- Plug half of the travel adapter module with two twisting flat blades. Datum: centre of the plug face, depths inward.
- Blade swivels turn at x 1, y ±6.35: 9.4 mm drums, flush with the face, with 11 mm flanges from depth 1.6.
- A 37.4 mm plate carries the live parts; its near face must be held at depth 7.7.
- Two 4 mm pins of another module park at x ±9.1, 18.9 mm deep. They must not touch live metal.
- A 7.9 x 4 mm plastic pin comes from the socket side at x -15.4, up to depth 8.2.
- A plastic shutter tray lies behind the live parts; its near face must be held at depth 19.
- The socket half's weld rebate is at depth 22.8: radius 24, flats 21 mm from the axis.
- A cover slides over and stops at depth 21.3. Its bore is 48.2 mm with flats 42.3 mm apart for 4.4 mm, then narrows to 41.3 mm by the plug face. Its 0.25 mm beads lie 1.4 mm from its rim.
- Pull on one blade: 60 N. V-0, 1 m drop.

Drops and live parts call for PC V0, injection moulded. A 41.2 mm drum with 1.6 mm walls fits the cover, above a wider skirt with flats that fills the weld rebate.

The swivels come in from behind, so their flanges stop under the 1.6 mm roof. With 9.65 mm holes, 60 N bears on π x (5.5² - 4.83²) = 22 mm², or under 3 MPa.

Two tubular wells, 5 mm inside at their far ends, keep the parked pins off the live parts. The plastic pin gets a duct that opens into one well; at the duct's outer end the drum's wall is only 1 mm. Three ribs reach down from the roof and hold the plate.

Two opposite beads, 0.25 mm high, lie just above the cover's own and hold it on. They are undercuts to the mould's main opening, so side cores form them.

The part in FreeCAD (millimetres):

```python
"""US shell. z runs up from the module's socket face; the plug face, the brief's datum, is at z 30.9."""

import math

import FreeCAD as App
import Part
from FreeCAD import Vector

BAND, US_TOP = 9.6, 30.9  # US module, from its socket face: top of the band and plug face
DRUM_R = 20.6
WALL = 1.6
LAP = 1.5
DRAFT = 0.6
US_SKIRT = (23.9, 20.9)
BEAD = 0.25
BEAD_RAMP = 0.6
BEAD_ARC = 16
BEAD_AT = 1.4
WELL_D, DUCT_W = 7.5, 7.1  # outside of the wells and the duct in which the pins park
UK_T = 4
UK_PITCH = 22.2
UK_X = 6.8
THIRD_X = UK_X - UK_PITCH
EURO_D = 4
EURO_PITCH = 18.6
EURO_L = 19
EURO_TILT = 1.2
BLADE_PITCH = 12.7
OFFSET = 1  # swivel axis to the blade's middle: the twist opens the pitch to 13.7
SWIVEL_R = 4.7
TRAY_TOP = 11.9
SEAT = 21.3
WIPER_T = 0.4
PLATE_R = 18.7
PLATE_T = 1.5
PLATE_Z = SEAT + WIPER_T
SIDES = (1, -1)
PIVOTS = [(OFFSET, side * BLADE_PITCH / 2) for side in SIDES]  # twisted, the blades open toward the third pin's side, so that AS/NZS 3112 active feeds line
WELLS = [(side * (EURO_PITCH - EURO_L * math.tan(math.radians(EURO_TILT))) / 2, 0) for side in SIDES]

ORIGIN = Vector(0, 0, 0)
X_AXIS = Vector(1, 0, 0)
Z_AXIS = Vector(0, 0, 1)


def lean(height, draft=DRAFT):
    return height * math.tan(math.radians(draft))


def draw(x0, x1, width, z0, z1):
    """Block from z0 to z1, narrowing by the mould's draft."""
    y = width / 2
    (low, a), (high, b) = sorted([(z0, 0), (z1, lean(abs(z1 - z0)))])
    wedge = Part.makeWedge(
        x0 + a, low, -y + a, -y + b, x0 + b,
        x1 - a, high, y - a, y - b, x1 - b,
    )
    return wedge.rotated(ORIGIN, X_AXIS, 90)


def turn(points, start=0, angle=360):
    """Revolves the (radius, z) profile about z, from the start angle on."""
    outline = [Vector(r, 0, z) for r, z in points]
    profile = Part.Face(Part.makePolygon(outline + outline[:1]))
    return profile.revolve(ORIGIN, Z_AXIS, angle).rotated(ORIGIN, Z_AXIS, start)


def cone(radius, z0, z1, draft=DRAFT, start=0):
    return turn([(0, z0), (radius, z0), (radius - lean(abs(z1 - z0), draft), z1), (0, z1)], start)


def rounds(places, d, z0, z1, draft=DRAFT):
    """Pins, bosses or holes, d across at z0."""
    pin = cone(d / 2, z0, z1, draft, 180)  # seam on the duct's side
    return [pin.translated(Vector(x, y, 0)) for x, y in places]


def flatted(radius, flat, z0, z1):
    block = draw(-radius - 1, radius + 1, 2 * flat, z0, z1)
    return cone(radius, z0, z1, start=90).common(block)  # seam beyond the flat


def beads(radius, z):
    """The cover springs oval to let its own beads pass those of a module"""
    bead = turn(
        [(radius - BEAD, z - 2 * BEAD_RAMP), (radius + BEAD, z), (radius - BEAD, z + 2 * BEAD_RAMP)],
        -BEAD_ARC / 2,
        BEAD_ARC,
    )
    return [bead, bead.rotated(ORIGIN, Z_AXIS, 180)]


SKIRT_SEAT = US_SKIRT[0] - lean(LAP + BEAD_AT)

rim, shoulder, roof = BAND - LAP, BAND + 4.2, US_TOP - WALL

top_r = DRUM_R - lean(US_TOP - shoulder)
drum = turn(
    [
        (0, shoulder),
        (DRUM_R, shoulder),
        (top_r + lean(0.4), US_TOP - 0.4),
        (top_r - 0.4, US_TOP),
        (0, US_TOP),
    ]
)

shell = flatted(*US_SKIRT, rim, shoulder)
shell = shell.fuse(beads(SKIRT_SEAT, BAND + BEAD_AT + BEAD_RAMP))
shell = shell.fuse(drum)
shell = shell.cut(flatted(US_SKIRT[0] - 1.4, US_SKIRT[1] - 1.4, rim, TRAY_TOP))
shell = shell.cut(rounds([(0, 0)], 2 * PLATE_R + 0.6, TRAY_TOP, roof))
shell = shell.fuse(rounds(WELLS, WELL_D, roof, TRAY_TOP))  # the European pins park in these wells

# duct for the UK third pin
duct_x0, duct_x1 = THIRD_X - 4, -EURO_PITCH / 2
shell = shell.fuse(draw(duct_x0, duct_x1, DUCT_W, roof, TRAY_TOP))

slot_r, slot_y = DRUM_R - 1, UK_T / 2 + 0.3
slot = draw(-slot_r - 1, duct_x1, 2 * slot_y, TRAY_TOP, roof)
shell = shell.cut(slot.common(cone(slot_r, TRAY_TOP, roof)))

shell = shell.cut(rounds(WELLS, EURO_D + 1, TRAY_TOP, US_TOP))
shell = shell.cut(rounds(PIVOTS, 2 * SWIVEL_R + 0.25, roof, US_TOP, 0))

rib_r = PLATE_R - 0.6
rib = draw(rib_r - 1.5, rib_r + 1.5, 1.2, roof, PLATE_Z + PLATE_T)
shell = shell.fuse([rib.rotated(ORIGIN, Z_AXIS, angle) for angle in (0, 120, 240)])  # hold the plate down

result = shell.removeSplitter()
Part.show(result)
```
